- The foot of a rover's arm. It lies on the sheet deck and ties the parts of the turning drive together.
- Datum: the arm's turning axis; x forward, y left, in mm.
- Four posts at (±62, ±85), 14 mm across, have 10.03 mm spigots 3.7 mm long that press into this part. M6 screws run down through the posts into beams under the deck.
- Worm housing on top: M4 screws from below at (−26, 65.4), (26, 65.4) and (36, 28.6).
- Gear guard: M3-size screw from below at (42.5, 16). It is a hood without a floor and stands on this part; to the right it is round, 38 mm from the axis inside and 39.8 mm outside.
- Angle sensor: M3 screws from above at (±19, 0).
- Two motor drivers: M3 screws from above, 46 mm apart along x, centred at (10, 100) and (−86, 122).
- Flat deck from x = −174 to 98, y = ±230, with an opening at x ±46, y ±80.
- Mass counts; dust.
- One a year.

Everything here is a hole pattern in one plane, so the part is a flat plate, laser cut from 6061-T6. Threads and post seats are finished in a jig, and tumbling breaks the edges.

The arm's weight and tilting moment run down the posts and their screws into the beams. On the way they pass through the plate, as each post's shoulder bears on a ring of it, 14 mm across outside and 10 mm inside, or 75 mm². An M6 screw tightened to 10 kN puts 133 MPa on that ring, and 6061-T6 yields at about 240 MPa. Otherwise the plate only has to hold the posts and the drive in place, and 4 mm is enough for that. It covers the 3.7 mm spigots, so they stay 0.3 mm short of the deck and the plate lies flat. It also gives the M3 screws 4 mm of thread, so sensor and drivers need no nuts underneath.

The outline runs from x = −125 to 95 and from y = −100 to 150. It reaches out to the left only because both drivers sit there. Four windows take out metal between the hole groups. Their corners are rounded by 6 or 8 mm.

The right-hand window runs from y = −85 to −42 and so ends 2.2 mm outside the wall of the gear guard, whose floor is this plate. If it went on to y = −32, it would save about 10 g, but run 6 mm in under the guard and let dust up into the gears.

The part in OpenSCAD (millimetres):

```openscad
// Base plate.

$fn = 96;
eps = 0.01;

ADAPTER_PCD = 52;
CORNER = ADAPTER_PCD / 2 * sqrt(0.5);
BASE_T = 4;
POSTS = [for (x = [-62, 62], y = [-85, 85]) [x, y]];
POST_SPIGOT = 10;
BASE_DRIVERS = [[10, 100], [-86, 122]];
DRIVER_SPAN = 46;
ENCODER_SPAN = 38;
MODULE = 2;
WHEEL_TEETH = 34;
WORM_PD = 26;
WORM_AT = (MODULE * WHEEL_TEETH + WORM_PD) / 2;
WORM_SCREWS = [[-26, WORM_AT + CORNER], [26, WORM_AT + CORNER], [36, WORM_AT - CORNER]];
GUARD_SCREW = [-42.5, 16];
CLEAR_3 = 3.4;
CLEAR_4 = 4.5;

function pair(span, at = [0, 0]) = [at - [span / 2, 0], at + [span / 2, 0]];

// A polygon with its outer and inner corners rounded to r.
module outline(corners, r) {
    offset(r = -r) offset(r = 2 * r) offset(delta = -r) polygon(corners);
}

module rect(x0, y0, x1, y1, r) {
    outline([[x0, y0], [x1, y0], [x1, y1], [x0, y1]], r);
}

module discs(d, points) {
    for (p = points) translate(p) circle(d = d);
}

module base_plate() {
    difference() {
        linear_extrude(BASE_T)
            outline([[95, -100], [95, 100], [50, 150], [-125, 150], [-125, 20], [-75, -100]], 10);

        translate([0, 0, -eps]) linear_extrude(BASE_T + 2 * eps) {
            // none opens into the gear guard, which has no floor
            rect(-45, -85, 45, -42, 8);
            outline([[34, -20], [80, -60], [80, 62], [54, 62], [54, 15]], 6);
            rect(-112, 30, -50, 72, 8);
            outline([[-56, -62], [-56, 18], [-112, 18], [-78, -62]], 6);

            discs(CLEAR_3, [[-GUARD_SCREW[0], GUARD_SCREW[1]]]);
            discs(POST_SPIGOT, POSTS);
            discs(CLEAR_4, WORM_SCREWS);
            discs(3, pair(ENCODER_SPAN));
            for (at = BASE_DRIVERS) discs(3, pair(DRIVER_SPAN, at));
        }
    }
}

base_plate();
```
